- Holds the two upright posts of a backrest apart, near their lower ends.
- The posts' inner faces are 420 mm apart. Each post is 15 mm thick with a 9 mm hole for an M8 screw on the rod's axis.
- Straps drawn round both posts higher up squeeze them together; about 1.1 kN of that reaches the rod as end load.
- It does not turn, and nothing runs on it.
- Used indoors, with some rain.
- Yearly need: 300.

Nothing turns on this rod, so plain drawn bar will do without any turning. It is 16 mm 6061-T6, sawn to 420 mm, and the two sawn ends set the distance between the posts.

Strength is no issue. As a pinned strut it buckles at π² x 69,000 x 3,217 / 420² = 12 kN, against 1.1 kN. The diameter comes from the ends: 16 mm leaves a 3.5 mm land round the post's 9 mm hole to seat against.

Each end is tapped M8, 21 mm deep. A 30 mm screw through the 15 mm post reaches 15 mm in and cannot bottom.

CAD program (FreeCAD, mm):

```python
"""Back rod."""

import FreeCAD as App
import Part
from FreeCAD import Vector

PITCH = {3: 0.5, 4: 0.7, 5: 0.8, 6: 1, 8: 1.25, 10: 1.5, 12: 1.75}  # ISO 261 coarse
SEAT_X = 210
ROD_D = 16


def end_threads(length, m, depth):
    """Blind tapped holes in both ends, each with its pilot and drill point."""
    r = m / 2
    core = round(m - PITCH[m], 1) / 2
    drill_depth = depth + 3 * PITCH[m]
    tools = []
    for e in (1, -1):
        at = Vector(0, 0, e * length / 2)
        along = Vector(0, 0, -e)
        tools += [
            Part.makeCylinder(r, depth, at, along),
            Part.makeCylinder(core, drill_depth, at, along),
            Part.makeCone(core, 0, 0.6 * core, at + along * drill_depth, along),
        ]
    return tools


length = 2 * SEAT_X

rod = Part.makeCylinder(ROD_D / 2, length, Vector(0, 0, -length / 2))
for tool in end_threads(length, 8, 21):
    rod = rod.cut(tool)

result = rod.removeSplitter()
Part.show(result)
```
